We need a cover for the encoder at the back of a servo motor, tight to IP65 and earthed to the motor. z = 0 is the cover's mouth and points rearward; y is up. The motor's rear face lies at z -0.8 behind a 1 mm gasket squeezed to 0.8. It has a round deck, 82 across, up to z 1.2, and four M4 threads on radius 53 at the diagonals, 6.5 deep.

The encoder is 48 across and ends at z 36.2. Its feet reach 38 from the axis, and its wires curl round it at radius 35. A 17-pole receptacle points up at z 23.2. Its flange is 38.1 square with four M3 screws on a 29.4 square, each with a bonded seal under its head that shuts the way down its hole, and its back stands 56.8 above the axis on another such gasket. Behind it is a 28.5 barrel with pins, 10 deep. Keep z under 65. We build 12,000 a year.

A closed shell with an upright pad, fins and lugs is a die-casting job; I use A380. All walls are drafted from the mouth, so it draws straight off the core.

The shell is an 88.5 drum with 3 mm walls. Its 82.5 mouth fits over the deck with 0.25 a side. It is 44.2 long, which leaves 5 mm behind the encoder. A block 53 wide and a pad 43 wide rise from the drum to carry the receptacle, with a 30 mm hole for its barrel. The pad is about 4.6 thick, so the M3 screws find some 5 mm of thread with the stops.

Four lugs take the M4 screws. Under each lug, and round each M3 thread, a stop 0.8 high stays bare of paint. The stops carry earth and keep the gaskets from being squeezed further. The fins run lengthwise, the way the die opens.

CAD program (build123d, mm):

```python
"""Encoder cover."""

import math
from build123d import *

STOCK = 0.5  # left on castings where they are machined
DRAFT, CORE_DRAFT, CAST_R = 1, 3, 0.8
CLEARANCE = {3: 3.4, 4: 4.5, 5: 5.5}
FRAME_AT, FRAME_LENGTH = 15, 145
SHIELD_AT, SHIELD_T = FRAME_AT + FRAME_LENGTH, 4
GASKET_SET = 0.8
COVER_AT, COVER_END_AT = SHIELD_AT + SHIELD_T + GASKET_SET, 209
COVER_D, COVER_WALL = 88.5, 3
BLOCK_WIDTH, BLOCK_HEIGHT = 53, 94
PAD_WIDTH, PAD_TOP, PAD_T = 43, 56, 4.5
FINS, FIN_PITCH, FIN_T, FIN_SPAN = 10, 6, 2.8, 89.5
LUG_R, LUG_WIDTH, LUG_T = 53, 12, 6
LUG_STOP_D = 7.6
SIGNAL_AT = 188
STOP_D = 5.6
MS_HOLES = 29.4
MS_CUTOUT = 30


def polar(radius, angle):
    return radius * math.cos(math.radians(angle)), radius * math.sin(math.radians(angle))


def quarters(x, y):
    """A point and its three quarter turns."""
    return [(x, y), (-y, x), (-x, -y), (y, -x)]


DIAGONALS = (45, 135, 225, 315)
COVER_SCREWS = [polar(LUG_R, a) for a in DIAGONALS]
MS_SCREWS = quarters(MS_HOLES / 2, MS_HOLES / 2)


def on_top(height, z):
    """A plane that looks up, at that height over the axis."""
    return Plane((0, height, z), x_dir=(0, 0, 1), z_dir=(0, 1, 0))


def drafted(profile, start, end, angle, edge=0):
    """A sketch extruded along Z from start to end, its walls leaning in by the draft angle, its far end rounded by edge."""
    neutral = Plane((0, 0, start), z_dir=(0, 0, end - start))
    with BuildPart() as prisms:
        for face in profile.faces():
            with BuildPart() as prism:
                extrude(Pos(0, 0, start) * face, end - start, dir=(0, 0, 1))
                draft(prism.faces().filter_by(Axis.Z, reverse=True), neutral, angle)
                if edge:
                    fillet(prism.faces().sort_by(Axis.Z, reverse=end > start)[0].edges(), edge)
    return prisms.part


def discs(d, places=((0, 0),)):
    with BuildSketch() as circles:
        with Locations(*places):
            Circle(d / 2)
    return circles.sketch


def cover_outlines(inset, top):
    """Drum, upright block and receptacle pad, at the cover's mouth."""
    with BuildSketch() as block:
        RectangleRounded(BLOCK_WIDTH - 2 * inset, BLOCK_HEIGHT - 2 * inset, 2)
    with BuildSketch() as pad:
        RectangleRounded(PAD_WIDTH - 2 * inset, top, 2, align=(Align.CENTER, Align.MIN))
    return discs(COVER_D - 2 * inset), block.sketch, pad.sketch


def cover_lugs():
    with BuildSketch() as lugs:
        with PolarLocations(LUG_R - LUG_WIDTH / 2, 4, DIAGONALS[0]):
            SlotCenterToCenter(LUG_WIDTH, LUG_WIDTH)
    return lugs.sketch


def encoder_cover_casting():
    """The cover as it leaves the die, parted at its mouth."""
    length = COVER_END_AT - COVER_AT
    drum, *blocks = cover_outlines(0, PAD_TOP + GASKET_SET + 1)
    with BuildSketch() as finned:
        add(drum)
        with GridLocations(0, FIN_PITCH, 1, FINS):
            Rectangle(FIN_SPAN, FIN_T)
        fillet([v for v in finned.vertices() if abs(v.X) < FIN_SPAN / 2 - 2], CAST_R)
    with BuildPart() as casting:
        for outline in (finned.sketch, *blocks):
            add(drafted(outline, 0, length, DRAFT))
        add(drafted(cover_lugs(), 0, LUG_T, 2 * DRAFT))
        add(drafted(discs(LUG_STOP_D, COVER_SCREWS), 0, -GASKET_SET, CORE_DRAFT))
        for outline in cover_outlines(COVER_WALL, PAD_TOP - PAD_T + STOCK):
            add(drafted(outline, 0, length - COVER_WALL, 1.5 * DRAFT, CAST_R), mode=Mode.SUBTRACT)
    return casting.part


with BuildPart() as cover:
    add(encoder_cover_casting())
    pad = on_top(PAD_TOP, SIGNAL_AT - COVER_AT)
    split(bisect_by=pad, keep=Keep.BOTTOM)
    extrude(pad * discs(STOP_D, MS_SCREWS), GASKET_SET)
    with BuildSketch(pad):
        Circle(MS_CUTOUT / 2)
        with Locations(MS_SCREWS):
            Circle(3 / 2)
    extrude(amount=PAD_T + 3, both=True, mode=Mode.SUBTRACT)
    with Locations(COVER_SCREWS):
        Hole(CLEARANCE[4] / 2)

result = cover.part
```
